Cover for a rotating wash brush, 100 mm in diameter. All heights are from the brush's axis. Two end walls, 110 mm wide and 10 mm thick, stand with their outer faces 1137 mm apart. Each has M4 threads in both side edges, at heights 26 and 44. Above height 52 the end walls carry on upward, past any cover.

The cover keeps spray in and holds the end walls square when the 4 kg unit is lifted. It also carries a spray pipe inside, 42 mm to the left of the axis, by six M6 studs at 165 mm pitch about the middle. The studs may be 2.5 mm off along the pipe, and their nuts have 12 mm flanges. The studs' clips seat against the cover at height 58. An 8 mm feed neck comes up at mid-length and must locate the pipe. A frame rail passes 60 mm from the axis, and a motor on one end wall lies over the cover, down to height 62. Wet, outdoors; 20 a year.

This is a channel with two bends, laser-cut and folded from 1.2 mm 5052-H32, which takes the 2 mm inside radius and resists water. Inside it is 110 mm wide to fit the end walls. With 2.2 mm button heads it reaches 58.4 mm from the axis, inside the rail's 60. The sides run from height 18 to the top, whose inner face is at 58, where the clips seat; its outer face, at 59.2, clears the motor.

The top stops 10.5 mm short of each end, so the end walls can rise past it. The sides carry on as tabs, with 4.5 mm holes at heights 26 and 44: eight screws tie the walls square.

The studs pass slots of 6.6 x 11.6 mm, which allow 2.5 mm each way. Alone, the 12 mm flanges cover them only when a stud is centred; with a stud at its limit, 5.8 - (6 - 2.5) = 2.3 mm of the slot would stay open and let spray out. So each nut needs an M6 washer of 18 mm outside diameter under it: with the stud at its limit it still reaches 9 - 2.5 = 6.5 mm from the slot's middle, past the slot's end at 5.8 mm. The washer's edge, 42 + 9 = 51 mm from the axis, stays on the flat, which ends at 53. The model doesn't have these washers yet. The feed neck gets a close 8.5 mm round hole, so it alone places the pipe lengthwise.

Lifted by its ends, the channel bends at about 40 N x 1137 mm / 8 / 1140 mm³ = 5 MPa.

The part in FreeCAD (millimetres):

```python
"""Long hood."""

import FreeCAD as App
import Part
from FreeCAD import Vector

LENGTH = 3460
TUBE = 20
JOINT = {-1: 1120, 1: 1250}  # from each end to the stepped joint, left and right
HANGER_T = 4
CLEAR = {3: 3.4, 4: 4.5, 5: 5.5, 6: 6.6}  # clearance holes, ISO 273
FLOAT = (3.5, 1.5)
STANDOFF = 30
CHEEK_T = 10
CHEEK_SIDE = (18, 52)
HOOD_W, HOOD_Z, HOOD_T, HOOD_R, HOOD_GAP = 110, 58, 1.2, 2, 0.5  # inside sizes, from the brush's axis
HOOD_SCREW_Z = (26, 44)
BAR_X = 42
CLIPS = 6
CLIP_RUN = 5  # the clips are set on the bar by hand, so their studs pass slots in the hood, which 18 mm washers under the nuts must cover
KINDS = {  # side, length of its frame, distance between the spray bar's clips, feed from the middle
    "left": (-1, JOINT[-1], 165, 165),
    "right": (1, JOINT[1], 165, 330),
    "long": (-1, LENGTH - 2 * JOINT[-1], 165, 0),
    "short": (1, LENGTH - 2 * JOINT[1], 140, 0),
}
ELBOW_NECK = (8, 4)
PX = Vector(1, 0, 0)
PY = Vector(0, 1, 0)
PZ = Vector(0, 0, 1)


def span(kind):
    """A cassette's length: between the two hangers, less its play."""
    return round(KINDS[kind][1] - 2 * (TUBE + HANGER_T) - sum(FLOAT))


def hood_length(kind):
    return span(kind) - STANDOFF


def clip_places(kind):
    return [(k - (CLIPS - 1) / 2) * KINDS[kind][2] for k in range(CLIPS)]


def make_slot(x, y, run, width):
    """A slot's face, lengthwise along y."""
    r, h = width / 2, run / 2
    a, b = Vector(x + r, y - h, 0), Vector(x + r, y + h, 0)
    c, d = Vector(x - r, y + h, 0), Vector(x - r, y - h, 0)
    return Part.Face(Part.Wire([
        Part.LineSegment(a, b).toShape(),
        Part.Arc(b, Vector(x, y + h + r, 0), c).toShape(),
        Part.LineSegment(c, d).toShape(),
        Part.Arc(d, Vector(x, y - h - r, 0), a).toShape(),
    ]))


def hood_openings(kind):
    """Slots for the clips' studs, and a hole for the feed elbow's neck, which places the bar lengthwise."""
    side, _, _, feed = KINDS[kind]
    openings = [make_slot(side * BAR_X, y, CLIP_RUN, CLEAR[6]) for y in clip_places(kind)]
    neck = Part.Circle(Vector(side * BAR_X, feed, 0), PZ, (ELBOW_NECK[0] + 0.5) / 2)
    openings.append(Part.Face(Part.Wire([neck.toShape()])))
    return openings


def make_block(width, length, bottom, top, radius):
    """A block along y, with its two long top edges rounded."""
    block = Part.makeBox(width, length, top - bottom, Vector(-width / 2, -length / 2, bottom))
    edges = [
        e for e in block.Edges
        if abs(e.CenterOfMass.z - top) < 1e-4 and abs(abs(e.CenterOfMass.x) - width / 2) < 1e-4
    ]
    return block.makeFillet(radius, edges)


def make_hood(kind):
    """A channel over the brush; the tabs at its ends are screwed to the cheeks."""
    length = hood_length(kind)
    hood = make_block(HOOD_W + 2 * HOOD_T, length, CHEEK_SIDE[0], HOOD_Z + HOOD_T, HOOD_R + HOOD_T)
    hood = hood.cut(make_block(HOOD_W, length + 2 * CHEEK_T, 0, HOOD_Z, HOOD_R))

    cuts = []
    notch = CHEEK_T + HOOD_GAP
    for s in (-1, 1):
        cuts.append(Part.makeBox(2 * HOOD_W, 2 * notch, HOOD_Z, Vector(-HOOD_W, s * length / 2 - notch, CHEEK_SIDE[1])))
        for z in HOOD_SCREW_Z:
            cuts.append(Part.makeCylinder(CLEAR[4] / 2, 2 * HOOD_W, Vector(-HOOD_W, s * (length - CHEEK_T) / 2, z), PX))
    for opening in hood_openings(kind):
        cuts.append(opening.translated(Vector(0, 0, HOOD_Z - HOOD_T)).extrude(PZ * (2 * HOOD_T)))
    for tool in cuts:
        hood = hood.cut(tool)
    return hood.removeSplitter()


result = make_hood("long")
Part.show(result)
```
